- Foot of a benchtop liquid sampler; houses boards and keeps spills off them. 200 a year.
- Datum: bench, under the middle; x right, y rear, z up, mm.
- Riser stands at z 74 on 353 x 116, to y 243, with 10 kg: M5 bolts (±122, 139), (±140, 231); 4 mm dowels (±153, 137); 20 mm grommet (-60, 205); 6 mm key access (-165, 147), (157, 147).
- Tray, x ±168, y -237 to 123, lies at z 33 with 9 kg on 4 mm dowels (155, -190), (155, 80).
- Rack tags above (-100, 104), (17, 104), (113, 48) are read through 1.5 mm plastic panes, 37.6 x 33.6, without metal between.
- Antenna boards: M3 at z 22, ±26 in x from (-97, 111), (20, 111), (116, 55).
- Bottom plate, z 5 to 6.5, and under it four rubber feet, 18 across and 5 high, that carry the machine: M4 through both at (±156, -220), (±156, 205).
- Rear socket panel: x -130 to -40, up to z 31.

The base needs two levels, many fixing points and a deck that sheds spills. A sand casting in A356 gives all that in one piece from a pattern, which suits 200 a year. Walls are 4 mm with 1° of draft. Two ribs, 3.5 thick and 10 deep, stiffen the wide deck from below, and bosses hang down for the M3 and M4 screws and the tray's dowels.

Metal would screen the tags, so I mill three 30 x 26 windows. Each has a rebate 4 mm wide and 1.6 deep, so the 1.5 pane lies just under the tray and has a ledge to be bonded to. The antenna threads are blind: their drill points end 1.75 under the deck's top, and no liquid finds a way through.

The front corners are R22 and the deck's edge R3, for hands and knocks. The notch round the sockets has chamfered cheeks where fingers push in a plug. Black powder coat covers the outside.

The model, in FreeCAD:

```python
"""Base."""

import FreeCAD as App
import Part
from FreeCAD import Vector
from math import cos, radians, sin, tan

UP = Vector(0, 0, 1)
DOWN = Vector(0, 0, -1)
BACK = Vector(0, 1, 0)
SIDES = (-1, 1)
PITCH = {3: 0.5, 4: 0.7, 5: 0.8, 6: 1, 8: 1, 10: 1}  # ISO metric; M8 and M10 are fine
CLEAR = {3: 3.4, 4: 4.5, 5: 5.5}
DRILL_POINT = 0.3  # height of a 118 degree point over its diameter
WIDTH, DEPTH = 356, 490
REAR_Y = DEPTH / 2
BASE_Z = 5
DECK_Z = 33
STEP_Z = 74
CORNER_R, REAR_R, EDGE_R = 22, 10, 3
CAST_WALL, CAST_DRAFT, CAST_R = 4, 1, 3
PEDESTAL_Y, PEDESTAL_INSET, COVE_R = 125.5, 0.5, 2.5
BOLT_XS = (122, 140)
BOLT_YS = (139, 231)
BOLTS = [(s * x, y) for s in SIDES for x, y in zip(BOLT_XS, BOLT_YS)]
RISER_DOWELS = [(s * 153, 137) for s in SIDES]
LEVEL_Y = 147
KEY_HOLE_D = 6
FEET = [(s * 156, y) for s in SIDES for y in (-220, 205)]
FOOT_BOSS_D = 10
SMALL_BOSS_D = 8
RIB_XS, RIB_T, RIB_H = (-41, 66), 3.5, 10
DOWEL_SEAT_D = 3.98
TRAY_DOWELS = [(155, -190), (155, 80)]
GASKET_AT, GASKET_D = (-60, 205), 20
BOTTOM_T = 1.5
PORT_X, PORT_TOP_Z = (-130, -40), 31  # the hub's socket panel
NOTCH_X, NOTCH_Z, NOTCH_CHAMFER = (PORT_X[0] - 1, PORT_X[1] + 1), PORT_TOP_Z + 1, 1.5  # round it in the base
ANTENNA_WINDOW = (30, 26, 7)
ANTENNA_Z = 22
ANTENNA_THREAD = 7.5
PANE_SEAT = 1.6
PANE_LAP = 4
ANTENNA_HOLES = [(s * 26, 0) for s in SIDES]
ANTENNA_COIL = (3, 7)
RACK_L = 328
RACK_XS, RACK_Y = (-100, 17), -54
RACK_END_T = 12
RACK_END_Y = (RACK_L - RACK_END_T) / 2
SAMPLE_AT = (113, -72)
SAMPLE_TAG_Y = 120
TAGS = [*[(x, RACK_Y + RACK_END_Y) for x in RACK_XS], (SAMPLE_AT[0], SAMPLE_AT[1] + SAMPLE_TAG_Y)]
ANTENNAS = [(x + ANTENNA_COIL[0], y + ANTENNA_COIL[1]) for x, y in TAGS]  # the boards lie turned half round, each with its coil under a tag
PLATE_T, LEFT_PLATE_X, RIGHT_PLATE_X = 6, -162, 154  # inner faces
PLATE_MID_XS = (LEFT_PLATE_X - PLATE_T / 2, RIGHT_PLATE_X + PLATE_T / 2)
LEVELLERS = [(x, LEVEL_Y) for x in PLATE_MID_XS]


def about(size, centre=0):
    return (centre - size / 2, centre + size / 2)


def span(u, v, front_r, rear_r, z):
    """A rounded rectangle between two pairs of limits."""
    corners = [
        (u[1] - front_r, v[0] + front_r, front_r, 270),
        (u[1] - rear_r, v[1] - rear_r, rear_r, 0),
        (u[0] + rear_r, v[1] - rear_r, rear_r, 90),
        (u[0] + front_r, v[0] + front_r, front_r, 180),
    ]
    arcs = [Part.makeCircle(r, Vector(x, y, z), UP, a, a + 90) for x, y, r, a in corners]
    edges = []
    for arc, following in zip(arcs, arcs[1:] + arcs[:1]):
        edges += [arc, Part.makeLine(arc.Vertexes[-1].Point, following.Vertexes[0].Point)]
    return Part.Wire(edges)


def holes(shape, points, way, d, depth, point=False):
    """Holes into a face that looks along way, with the drill's point if asked."""
    rim = [(0, 0), (d / 2, 0), (d / 2, -depth), (0, -depth - DRILL_POINT * d * point), (0, 0)]
    drill = Part.Face(Part.makePolygon([Vector(r, 0, z) for r, z in rim])).revolve(Vector(), UP, 360)
    turn = App.Rotation(UP, way)
    return shape.cut([drill.transformed(App.Placement(p, turn).toMatrix()) for p in points])


def tapped(shape, points, way, size, depth):
    """Blind threads, drilled two pitches deeper than they are tapped."""
    shape = holes(shape, points, way, size, depth)
    return holes(shape, points, way, size - PITCH[size], depth + 2 * PITCH[size], point=True)


def level(points, z):
    return [Vector(x, y, z) for x, y in points]


def footprint(front_y, inset, z):
    return span(about(WIDTH - 2 * inset), (front_y + inset, REAR_Y - inset), CORNER_R - inset, REAR_R - inset, z)


def tier(front_y, inset, top_z, edge_r):
    """One drafted tier of the base, or the room inside it."""
    top_inset = inset + (top_z - BASE_Z) * tan(radians(CAST_DRAFT))
    part = Part.makeLoft([footprint(front_y, inset, BASE_Z), footprint(front_y, top_inset, top_z)], True, True)
    if edge_r:
        part = part.makeFillet(edge_r, [e for e in part.Edges if e.CenterOfMass.z > top_z - 0.01])
    return part


def hanging_section(width, height):
    """Half of a rib or boss that hangs from a ceiling at z = 0, with its draft and its root fillet."""
    draft = radians(CAST_DRAFT)
    root = width / 2 + height * tan(draft)
    run = CAST_R / tan(radians(90 + CAST_DRAFT) / 2)  # from the sharp corner to the ends of the fillet
    corner = Vector(root, 0, 0)
    centre = Vector(root + run, 0, -CAST_R)
    start = Vector(root - run * sin(draft), 0, -run * cos(draft))
    middle = centre + (corner - centre).normalize() * CAST_R
    end = Vector(root + run, 0, 0)
    tip = Vector(0, 0, -height)
    edge_x = root + CAST_R + 1
    side = Part.makePolygon([tip, Vector(width / 2, 0, -height), start])
    top = Part.makePolygon([end, Vector(edge_x, 0, 0), Vector(edge_x, 0, 1), Vector(0, 0, 1), tip])
    return Part.Face(Part.Wire(side.Edges + [Part.Arc(start, middle, end).toShape()] + top.Edges))


def hanging_boss(d, height):
    return hanging_section(d, height).revolve(Vector(), UP, 360)


def hanging_rib(length):
    half = hanging_section(RIB_T, RIB_H).extrude(BACK * length)
    return half.fuse(half.mirror(Vector(), Vector(1, 0, 0))).removeSplitter()


def base_outside():
    pedestal = tier(PEDESTAL_Y, PEDESTAL_INSET, STEP_Z, 0)
    outside = Part.makeBox(2 * WIDTH, DEPTH, DECK_Z - BASE_Z, Vector(-WIDTH, 0, BASE_Z))
    outside = outside.fuse(pedestal).removeSplitter()
    cove = []
    for e in outside.Edges:
        c = e.CenterOfMass
        if abs(c.z - DECK_Z) < 0.01 and abs(c.x) < WIDTH / 2 and PEDESTAL_Y < c.y < REAR_Y:
            cove.append(e)
    outside = outside.makeFillet(COVE_R, cove)
    outside = outside.common(tier(-REAR_Y, EDGE_R + PEDESTAL_INSET, STEP_Z, 0))  # the cove runs out before the deck's rounded edge
    return outside.multiFuse([tier(-REAR_Y, 0, DECK_Z, EDGE_R), pedestal]).removeSplitter()


ANTENNA_SCREWS = [(x + dx, y + dy) for x, y in ANTENNAS for dx, dy in ANTENNA_HOLES]
CEILING_Z, STEP_CEILING_Z = DECK_Z - CAST_WALL, STEP_Z - CAST_WALL - PEDESTAL_INSET


def base_casting():
    base = base_outside()
    base = base.cut(tier(-REAR_Y, CAST_WALL, CEILING_Z, EDGE_R))
    base = base.cut(tier(PEDESTAL_Y, PEDESTAL_INSET + CAST_WALL, STEP_CEILING_Z, EDGE_R)).removeSplitter()
    # ribs and bosses under the deck
    rib = hanging_rib(REAR_Y + PEDESTAL_Y + CAST_WALL / 2)
    hanging = [rib.translated(Vector(x, CAST_WALL / 2 - REAR_Y, CEILING_Z)) for x in RIB_XS]
    for x, y in FEET:
        ceiling_z = CEILING_Z if y < PEDESTAL_Y else STEP_CEILING_Z
        hanging.append(hanging_boss(FOOT_BOSS_D, ceiling_z - BASE_Z - BOTTOM_T).translated(Vector(x, y, ceiling_z)))
    boss = hanging_boss(SMALL_BOSS_D, CEILING_Z - ANTENNA_Z)
    hanging += [boss.translated(p) for p in level(ANTENNA_SCREWS + TRAY_DOWELS, CEILING_Z)]
    return base.multiFuse(hanging).removeSplitter()


def antenna_window(x, y, lap):
    """The window's outline, grown by lap."""
    length, width, r = ANTENNA_WINDOW
    return span(about(length + 2 * lap, x), about(width + 2 * lap, y), r + lap, r + lap, DECK_Z)


def socket_notch():
    """The notch for the hub's sockets in plan; its cheeks are chamfered where the fingers go in with a plug."""
    section = [(0, REAR_Y - 2 * CAST_WALL), (0, REAR_Y - NOTCH_CHAMFER), (2 * NOTCH_CHAMFER, REAR_Y + NOTCH_CHAMFER)]
    return [(NOTCH_X[1] + flare, y) for flare, y in section] + [(NOTCH_X[0] - flare, y) for flare, y in reversed(section)]


base = base_casting()
for lap, depth in ((0, CAST_WALL), (PANE_LAP, PANE_SEAT)):  # the antennas' windows, each with a rebate for its pane
    base = base.cut([Part.Face(antenna_window(x, y, lap)).extrude(DOWN * depth) for x, y in TAGS])
notch = level(socket_notch(), BASE_Z)
base = base.cut(Part.Face(Part.makePolygon(notch + notch[:1])).extrude(UP * (NOTCH_Z - BASE_Z)))
base = holes(base, level(BOLTS, STEP_Z), UP, CLEAR[5], STEP_Z - STEP_CEILING_Z + 1)
base = holes(base, level(RISER_DOWELS, STEP_Z), UP, DOWEL_SEAT_D, STEP_Z - STEP_CEILING_Z + 1)
base = holes(base, level(LEVELLERS, STEP_Z), UP, KEY_HOLE_D, STEP_Z - STEP_CEILING_Z + 1)
base = holes(base, level([GASKET_AT], STEP_Z), UP, GASKET_D, STEP_Z - STEP_CEILING_Z + 1)
base = holes(base, level(TRAY_DOWELS, DECK_Z), UP, DOWEL_SEAT_D, DECK_Z - ANTENNA_Z)
base = tapped(base, level(ANTENNA_SCREWS, ANTENNA_Z), DOWN, 3, ANTENNA_THREAD)  # blind, so that the deck stays shut
base = tapped(base, level(FEET, BASE_Z + BOTTOM_T), DOWN, 4, 10)

result = base.removeSplitter()
Part.show(result)
```
